Hair and rings collect in the bottom of a washbasin's bottle trap. This is the part that comes off to get them out. Depths are from the sealing seat in the trap's head.

- The head has an M50 × 1.5 female thread, 9 deep up to the seat. A 46.5 × 2 O-ring lies there, to be squeezed to 1.6.
- A dip tube, 34 across at its end, reaches 53 down. Water leaves it, turns, and rises round it. Keep at least 20 clear below it.
- It is unscrewed by hand, often, and stays full of water.
- It hangs in plain sight and should look bright and seamless.
- We need 20,000 a year.

A seamless bright vessel at this volume is a deep drawing. C260 brass is ductile enough for it, in three draws with one anneal; it is then threaded, polished and chromed.

The wall is 2.5, thick for a drawn cup, because the thread is cut into it. An M50 × 1.5 thread is 0.9 deep and leaves 1.3 under its root; a 1 mm wall would be almost cut through. The body is 50.5 across and is turned to 50 over the top 10.

At 80 high, the floor inside lies 26 below the dip tube in the middle and curves up to 20.4 below the tube's edge, which keeps the 20 asked. A cup 78 high would leave only 18.4 there, 1.6 short. The bottom corner has a radius of 22, which draws easily and leaves no ledge for dirt. The straight wall starts below the dip tube's end, so the water has the full 45.5 bore to rise in.

The model, in CadQuery:

```python
"""Cup."""

import cadquery as cq

M50 = (50, 1.5)
CUP_D, CUP_H, CUP_R = 50.5, 80, 22
CUP_WALL, CUP_THREAD = 2.5, 10


def cup_form(inset=0):
    """The cup as a solid, from its rim down."""
    return (
        cq.Workplane("XY")
        .circle(CUP_D / 2 - inset)
        .extrude(inset - CUP_H)
        .edges("<Z")
        .fillet(CUP_R - inset)
    )


CUP_NECK = [(M50[0] / 2 - 0.5, 0), (M50[0] / 2, -0.8), (M50[0] / 2, -CUP_THREAD), (CUP_D / 2, -CUP_THREAD - 1)]  # turned true for its thread

neck = (
    cq.Workplane("XZ")
    .polyline([*CUP_NECK, (CUP_D, -CUP_THREAD - 1), (CUP_D, 0)])
    .close()
    .revolve(360, (0, 0, 0), (0, 1, 0))
)

result = cup_form().cut(cup_form(CUP_WALL)).cut(neck)
```
